Oxygen enters a cutting torch through two of these, one for preheat and one for the cutting jet.

- Torch head: flat top with a socket of 9, 4.5 deep, for each inlet. A gas way of 6 goes on below it. The joint must be permanent and tight.
- Three inlets stand 120° apart on a radius of 10.5.
- Hose end: a 60° cone nose with a 4 mm bore, pulled in by an M12 x 1.25 nut of 15 across flats. The nut covers the first 6.5 of the male thread and is tightened to 6 N m.
- A spanner must reach each nut past its neighbours and clear of the head.
- Oxygen at 4.5 bar, tested at 8; no soft seals.
- 2,000 a year.

Inlets on a 10.5 mm radius stand 18.2 apart, and the nuts measure 17.3 over corners, so a spanner has no room between them. All three stand equally high, so it comes in from outside: pointed at the torch's axis, jaws that just cover the flats end 2.8 short of the neighbours' corners. But they meet those corners after 14° of swing either way, 29° in all, and a hexagon offers its next flats only every 60°. A nut that stops in between can't be gripped and brought to its 6 N m, so this need is missed. The head must change: with the inlets on a radius of 15, on a wider head, the nuts stand 26 apart and the jaws swing 30° either way. The nipple can stay as it is. To keep the spanner clear of the head, the spigot is 10.5 long although its socket is 4.5 deep: the thread's shoulder stands 6 mm above the head, and the nut's lower edge 8 mm.

The spigot is 8.92 across, which leaves 0.08 in the socket for silver braze to creep into. Brass brazes well and suits oxygen.

The M12 x 1.25 thread is 8.5 long, 2 more than the nut covers, so the nut's thread is engaged right to its lower edge. Inside its mouth a 60° seat narrows from 9.6 to the 4 mm bore. Metal seals on metal there, and nothing in it can burn or age.

Thread and seat are cut in one chucking, which keeps them concentric; the spigot follows from the other end.

The model, in CadQuery:

```python
"""Torch nipple. z = 0 is the mouth of its thread; the head's flat top lies at z = -14.5."""

import math
import cadquery as cq

BRAZE_GAP = 0.08
UNION_D = 12
CONE_D = 9.6
GAS_D = 4
TORCH_NIPPLE_D, TORCH_NIPPLE_THREAD, TORCH_NIPPLE_SPIGOT = 9, 8.5, 10.5


def tan(angle):
    return math.tan(math.radians(angle))


d = TORCH_NIPPLE_D
thread = TORCH_NIPPLE_THREAD
spigot = TORCH_NIPPLE_SPIGOT

end = -thread - spigot
body = (
    cq.Workplane("XZ")
    .polyline([
        (GAS_D / 2, end),
        ((d - BRAZE_GAP) / 2, end),
        ((d - BRAZE_GAP) / 2, -thread),
        (UNION_D / 2, -thread),
        (UNION_D / 2, 0),
        (CONE_D / 2, 0),
        (GAS_D / 2, (GAS_D - CONE_D) / 2 / tan(30)),
    ])
    .close()
    .revolve(360, (0, 0, 0), (0, 1, 0))
)
body = body.edges(cq.selectors.RadiusNthSelector(-1)).chamfer(0.8)
body = body.faces("<Z").edges(cq.selectors.RadiusNthSelector(-1)).chamfer(0.4)

result = body
```
